- Piston of a small double-acting air cylinder that tips a robot's tool, at 6 bar, once each way per cycle.
- Datum: the cylinder's floor, on its axis.
- Bore: 32 mm H7, hard anodised and greased. Stroke 24.9 mm upwards.
- Air ports at 3 and 52 mm height must stay open, so at its lowest the piston may fill the space from 4 to 24 mm.
- Rod: 13.96 mm diameter, coming up through the floor. Its end is at 8 mm when lowest and has an M6 thread.
- Two magnetic switches on one side of the cylinder must sense a 6 x 3 mm disc magnet, centred at 12 mm when lowest. The rod can't turn.
- 400 a year.

At 6 bar the piston pushes with 483 N, which is little, so the seal, the rod and the magnet shape it. I turn it from 6061 bar, 31.9 mm across and 14 mm long. That leaves 0.05 mm all round in the bore.

One O-ring with 2 mm cord seals both ways. Its groove is 28.6 mm across, so the ring is squeezed from 2 to 1.7 mm, 15 percent.

The rod's end enters a 3 mm deep recess that centres it, and an M6 screw from above holds it. The screw's head is sunk 6.5 mm, which leaves 4.5 mm of metal under it. The joint is also bonded, since air could otherwise leak along the screw.

The magnet lies in a drilled pocket 10 mm off the axis, towards the switches. This is the one feature off centre. The pocket is 8.5 mm deep, which puts the magnet at the height they expect.

CAD program (CadQuery, mm):

```python
"""Piston. Its underside is z = 0, which lies 5 mm above the cylinder's floor when lowest."""

import cadquery as cq

CLEARANCE = {3: 3.4, 4: 4.5, 5: 5.5, 6: 6.6, 8: 9, 16: 17.5}  # ISO 273, medium
COUNTERBORE = {4: 8, 5: 10, 6: 11, 8: 15}
BORE_D = 32
ROD_D = 14
PISTON_L = 14
PISTON_SEAT = 3
MAGNET_X, MAGNET_DEEP = 10, 8.5
RING_GROOVE = (28.6, 2.7)


def about(middle, size):
    return middle - size / 2, middle + size / 2


r, (groove, wide) = BORE_D / 2 - 0.05, RING_GROOVE
a, b = about(PISTON_L / 2, wide)

piston = (
    cq.Workplane("XZ")
    .polyline([(0, 0), (r - 0.5, 0), (r, 0.5), (r, a), (groove / 2, a), (groove / 2, b), (r, b), (r, PISTON_L - 0.5), (r - 0.5, PISTON_L), (0, PISTON_L)])
    .close()
    .revolve(360, (0, 0), (0, 1))
    .cut(cq.Workplane("XY").circle(ROD_D / 2).extrude(PISTON_SEAT))
    .copyWorkplane(cq.Workplane("XY", origin=(0, 0, PISTON_L)))
    .pushPoints([(0, 0)])
    .cboreHole(CLEARANCE[6], COUNTERBORE[6], 6.5)
    .copyWorkplane(cq.Workplane("XY", origin=(0, 0, PISTON_L)))
    .pushPoints([(MAGNET_X, 0)])
    .hole(6, MAGNET_DEEP)  # the switches' magnet
)

result = piston
```
